A wheel beam on a mobile robot swings about a cross pin, which must come out sideways to release the beam for repair.

Measured inward from the outer face of the outer lug:
- Two steel lugs with 25 mm reamed bores, at 0 to 6.35 and at 73.6 to 80.0 mm.
- Between them the beam's tube turns by 2° each way, on two dry composite bushes of 25 mm bore, each 21.5 mm long.
- Outside the outer lug is a 3.04 mm wall with a 34 mm hole, then a removable cover plate. Only this side can be reached.
- Load: up to 4.8 kN across the pin, mostly steady, with constant small movements.
- Damp and dust, -25 to +40 °C.

Yearly need: 600.

Dry bushes last only on a hard, smooth shaft, so the pin is 42CrMo4, turned, hardened and ground to 24.97 mm. It is blackened.

Strength is ample. Even with all 4.8 kN at mid-span, 73.6 mm between lug centres gives 4.8 x 73.6 / 4 = 88 N m, or 58 MPa. The average pressure on the bushes is 4,800 / (25 x 43) = 4.5 MPa.

The outer end has a head 31 mm across and 2.8 thick. It lies in the wall's 34 mm hole, so the lug stops it one way and the cover plate the other. No clip is needed at the far end, where nobody could fit one.

A grinding wheel can't make a sharp corner under the head. A fillet of 0.5 mm would hold the head about 0.4 mm off the lug, and there is only 3.04 - 2.8 = 0.24 mm to spare under the cover plate. So the shank has a relief groove against the head, 2 mm wide and 0.3 mm deep, where the wheel runs out. The groove's own corner radius of 0.3 mm ends level with the shank, so it clears the edge of the lug's bore. The outer lug still bears on 6.35 - 2 = 4.35 mm of shank. Even all 4.8 kN there gives 4,800 / (25 x 4.35) = 44 MPa, which is little for steel.

An M8 thread in the head, 18 mm deep, takes a puller from the open side. The far end passes the second lug by 1 mm, tapered by 0.6 mm a side, so that it finds the bushes and the lug when pushed in blind.

CAD program (CadQuery, mm):

```python
"""Pivot pin. Its head lies between lug and cover plate; it is drawn out from the side to release the wheel beam."""

import cadquery as cq

G11 = 3.04
SIDE_X = 349
SIDE_IN = SIDE_X - G11
PIVOT_D = 25
PIVOT_LUG_X = 266
PIN_PLAY = 0.03

PIVOT_TIP, PULLER = (0.6, 1), (8, 18)  # lead-in: deep, long; thread to draw the pin by, and its depth
PIVOT_RELIEF = (2, 0.3)  # groove against the head, where the grinding wheel runs out: wide, deep

d, grip, (head, high) = PIVOT_D, SIDE_IN - PIVOT_LUG_X, (31, 2.8)
r = (d - PIN_PLAY) / 2
wide, deep = PIVOT_RELIEF

result = (
    cq.Workplane("XZ")
    .moveTo(0, -high)
    .lineTo(head / 2 - 0.4, -high)
    .lineTo(head / 2, 0.4 - high)
    .lineTo(head / 2, 0)
    .lineTo(r, 0)
    .tangentArcPoint((r - deep, deep), relative=False)
    .lineTo(r - deep, wide - deep)
    .tangentArcPoint((r, wide), relative=False)
    .lineTo(r, grip)
    .lineTo(r - PIVOT_TIP[0], grip + PIVOT_TIP[1])
    .lineTo(0, grip + PIVOT_TIP[1])
    .close()
    .revolve(360, (0, 0, 0), (0, 1, 0))
    .faces("<Z")
    .workplane()
    .hole(*PULLER)
)
```
